The power cable of a pool robot enters through the wall of its inner tub. A soft boot, moulded onto the cable, fills a hole there. This part keeps the boot from being pulled out.

Datum: the hole's centre, on the wall's inner face.
- The hole is upright with round ends, 21.4 wide and 25.4 mm high.
- The boot's neck is elastomer, 17 mm in diameter, and lies bare from 0.2 to 4.4 mm inside the wall.
- Behind the neck the boot has a head 21 wide and 25 mm high.
- The cable may be pulled outward with 100 N.
- One hand fits and removes the part from above, without tools and with little view.
- It stays in chlorinated water.
- 20,000 are needed a year.

The part has to fill the neck's 4.2 mm gap and spread 100 N onto the wall, so it is a flat fork 4 mm thick. At 36 mm wide it overlaps the hole by 7.3 mm on each side.

Its 17.2 mm seat leaves about 130 mm² for the boot's head to press on: 100 / 130 = 0.8 MPa, which a soft elastomer bears.

The throat is 15.8 mm, so the 17 mm neck must be squeezed by 1.2 mm to pass, and then can't drop out. The prongs are about 10 mm wide and stiff; the neck gives way. Below the throat the mouth flares to nearly 20 mm, which finds the neck without a clear view.

A tab 20 mm wide rises 38 mm above the cable's centre for the fingers, and has a 6 mm hole. Acetal is stiff, slippery and takes up little water. It is injection moulded and parted at half its thickness, so it needs no slides.

The model, in CadQuery:

```python
"""Cable clip. A fork that snaps over the boot's neck, inside the tub's wall; a hand reaches its tab from above.
x points out through the wall and z up. The hole's centre on the wall's inner face lies at (131.7, 62, 100)."""

import cadquery as cq

PORT = (62, 100)
BOOT_NECK = 17
CLIP_X = (127.4, 131.4)
SIDE = cq.Plane(origin=(CLIP_X[0], *PORT), xDir=(0, 1, 0), normal=(1, 0, 0))

r, half, throat = BOOT_NECK / 2 + 0.1, 18, BOOT_NECK / 2 - 0.6
thickness = CLIP_X[1] - CLIP_X[0]

fork = cq.Workplane(SIDE).center(0, 4).rect(2 * half, 34).extrude(thickness).edges("|X").fillet(4)
tab = cq.Workplane(SIDE).center(0, 26).rect(20, 24).extrude(thickness).edges("|X").fillet(4)
tab_hole = cq.Workplane(SIDE).center(0, 30).circle(3).extrude(thickness)
neck = cq.Workplane(SIDE).circle(r).extrude(thickness)
mouth = (
    cq.Workplane(SIDE)
    .polyline([(-throat, 0), (-throat, -7), (-r - 1.5, -14), (r + 1.5, -14), (throat, -7), (throat, 0)])
    .close()
    .extrude(thickness)
)

result = fork.union(tab).cut(tab_hole).cut(neck).cut(mouth)
```
